A hand sprayer needs an outer skin for its head, which the user grips both to spray and to screw the bottle on, with about 1.5 N·m. Heights are from the bottle's shoulder, which is 55 across. The skin must hold on a collar of 35.2 that spans 8.3 to 24.2. The collar has a lug on each side, 3 wide, reaching 19.1 from the axis and ending 23.9 up, and a key in front, 7 wide, reaching 21.5 out, from 11.4 to 14.8 up. From the collar's front rises an apron, 17 wide, whose foot is 14.8 up with its face 18.4 in front of the axis. A 21 wide trigger swings through the front. Its arms, 23.7 over their outsides, sit on pins 91.3 up and 15.5 behind the axis, and come off if either spreads by 0.75. A round lid of 48.6, centred 1 in front, closes the top 102 up; a tongue on it, 21.9 wide and flaring at the top, fills the front above the trigger, down to 84.3 up. Yearly need: 2,000,000.

The skin is injection-moulded PP with an even 1.4 wall. It narrows from 52 at both ends to a 42.4 waist, which fits the hand and lets two cores meet there and draw out up and down.

A rib on each side snaps 0.45 over the collar's lug, and the window's sill comes up under the apron's foot, so the shroud can move neither down nor up. A 7.2 notch in the sill takes the key. At about 20 from the axis, 1.5 N·m puts 75 N on it, which the 2.2 thick sill carries in its own plane.

The window is 22.2 wide, which leaves the trigger 0.6 a side. Two more ribs at the back centre the collar and run up beside the pivot. They stand about 0.5 outside the trigger's arms, less than the 0.75 that would free them, so the shroud locks the trigger on.

The model, in CadQuery:

```python
"""Shroud. Heights (_Z) are above the bottle's floor, which is 92.7 below its shoulder; the front is toward -Y."""

from math import radians, tan
import cadquery as cq

DRAFT = 0.6
SLOPE = tan(radians(DRAFT))
WALL = 1.4
PLAY = 0.2  # between moulded faces that pass each other
CATCH = 0.45  # depth of the shroud's snaps
LIP_Z = 111.5
GASKET_T = 1.5
GASKET_SQUEEZE = 0.5
HEM_Z, WAIST_Z, RIM_Z, TOP_Z, RIM_R, RIM_Y, RIM_FILLET = 94, 146, 195, 198, 26, -1, 1.2
ROWS = [(HEM_Z, 26.1, 0), (106, 25.4, -0.3), (119, 24, -1), (132, 22.1, -1.7), (WAIST_Z, 21.2, -2),
        (159, 22, -1.8), (171, 23.7, -1.4), (183, 25.3, -1.1), (RIM_Z, RIM_R, RIM_Y)]
WINDOW_W, SILL_Z, CHEEK_Y, WINDOW_FLARE, TONGUE_Z = 22.2, 107.5, -14, 8, 177
LUG_R, RIB_T, KEEPER_ANGLE, KEEPER_R = 19.1, 0.8, 41, 19.4
SILL_T, KEY_W, KEY_Y, KEY_Z = 2.2, 7, -21.5, SILL_Z - 3.4
FLANGE_T = 2.6
SEAL_Z = LIP_Z + GASKET_T - GASKET_SQUEEZE
DECK_Z = SEAL_Z + FLANGE_T  # underside of the plate that closes the collar's top
SEAT_Z = DECK_Z + 1.8  # top of the collar
PIVOT_Z = 184
COLLAR_D = 35.2


def mirrored(*corners):
    """The corners of an outline from those of its right half."""
    return [*corners, *[(-u, v) for u, v in corners[::-1]]]


def hourglass(inset=0):
    rings = [cq.Workplane(cq.Plane((0, y, z), (0, -1, 0), (0, 0, 1))).circle(r - inset).val() for z, r, y in ROWS]
    return cq.Workplane(obj=cq.Solid.makeLoft(rings))


def window():
    """The room for trigger and tongue: it runs out through the front, and flares into the rim."""
    half, top, wide, corner = WINDOW_W / 2, RIM_Z + 0.4, WINDOW_W / 2 + WINDOW_FLARE + 1, 1.5
    return (
        cq.Workplane("XZ", origin=(0, CHEEK_Y + 2, 0))
        .moveTo(corner - half, SILL_Z)
        .lineTo(half - corner, SILL_Z)
        .tangentArcPoint((half, SILL_Z + corner), relative=False)
        .lineTo(half, top - WINDOW_FLARE)
        .tangentArcPoint((half + WINDOW_FLARE, top), relative=False)
        .lineTo(wide, top)
        .lineTo(wide, TOP_Z + 1)
        .lineTo(-wide, TOP_Z + 1)
        .lineTo(-wide, top)
        .lineTo(-half - WINDOW_FLARE, top)
        .tangentArcPoint((-half, top - WINDOW_FLARE), relative=False)
        .lineTo(-half, SILL_Z + corner)
        .tangentArcPoint((corner - half, SILL_Z), relative=False)
        .close()
        .extrude(20, taper=-DRAFT)
    )


def shroud_rib(foot, *edge):
    """A radial rib on +x, drafted both ways from the waist; edge is its inner outline upward from its foot."""
    top = edge[-1][1]
    end = (
        cq.Workplane("YZ")
        .polyline(mirrored((RIB_T / 2, foot), (RIB_T / 2 + SLOPE * (WAIST_Z - KEY_Z), WAIST_Z), (RIB_T / 2, top)))
        .close()
        .extrude(RIM_R + 2, both=True)
    )
    side = cq.Workplane("XZ").polyline([*edge, (RIM_R + 1, top), (RIM_R + 1, foot)]).close().extrude(2, both=True)
    return side.intersect(end)


def shroud_room():
    """The hollow of the shroud, less the ribs and cheeks that stand in it."""
    cheek, lean, collar = WINDOW_W / 2 + RIB_T + 0.1, SLOPE * (WAIST_Z - SILL_Z), COLLAR_D / 2 + PLAY
    # a rib on each side snaps over a long lug of the collar, and bears on it against the key's side load
    hook = shroud_rib(KEY_Z, (LUG_R + PLAY, KEY_Z), (LUG_R + 0.05, SEAT_Z - 0.25), (LUG_R - CATCH, SEAT_Z - 0.25),
                      (LUG_R - CATCH - lean, WAIST_Z), (LUG_R + 2.5, WAIST_Z + 12))
    # two ribs behind centre the collar, and keep the trigger's eyes on their pins
    keeper = shroud_rib(KEY_Z, (collar + 0.1, KEY_Z), (collar - lean, WAIST_Z), (KEEPER_R, PIVOT_Z + 1), (KEEPER_R + 2, PIVOT_Z + 4))
    # the window's cheeks, and its sill, on which the apron stands
    sections = [
        cq.Wire.makePolygon([cq.Vector(u, v, z) for u, v in mirrored((x, -RIM_R - 2), (x, y))], close=True)
        for z, x, y in ((SILL_Z - SILL_T, cheek, CHEEK_Y - lean), (WAIST_Z, cheek + lean, CHEEK_Y),
                        (TONGUE_Z - 10, cheek + 0.1, CHEEK_Y - 10))
    ]
    trough = cq.Workplane(obj=cq.Solid.makeLoft(sections, True))
    # a notch takes the collar's key, so that the sill carries the screwing torque in its own plane
    base = cq.Workplane("XY", origin=(0, 0, HEM_Z))
    trough = trough.cut(base.rect(KEY_W + PLAY, 2 * (PLAY - KEY_Y)).extrude(SILL_Z - 0.05 - HEM_Z))
    trough = trough.cut(cq.Workplane("XY", origin=(0, 0, HEM_Z)).circle(collar).extrude(SILL_Z - HEM_Z))

    room = hourglass(WALL).cut(trough)
    for angle in (0, 180):
        room = room.cut(hook.rotate((0, 0, 0), (0, 0, 1), angle))
    for side in (-1, 1):
        room = room.cut(keeper.rotate((0, 0, 0), (0, 0, 1), 90 + side * KEEPER_ANGLE))
    return room


shroud = (
    hourglass()
    .faces(">Z").edges().fillet(RIM_FILLET)
    .faces("<Z").edges().fillet(0.4)
    .cut(window())
)
skin = shroud.faces().sort(lambda f: f.Area())[-1]
window_edges = skin.edges(
    cq.selectors.BoxSelector((-WINDOW_W / 2 - 3, -RIM_R - 2, SILL_Z - 1), (WINDOW_W / 2 + 3, CHEEK_Y, TOP_Z))
)
shroud = window_edges.fillet(0.6).cut(shroud_room())

result = shroud
```
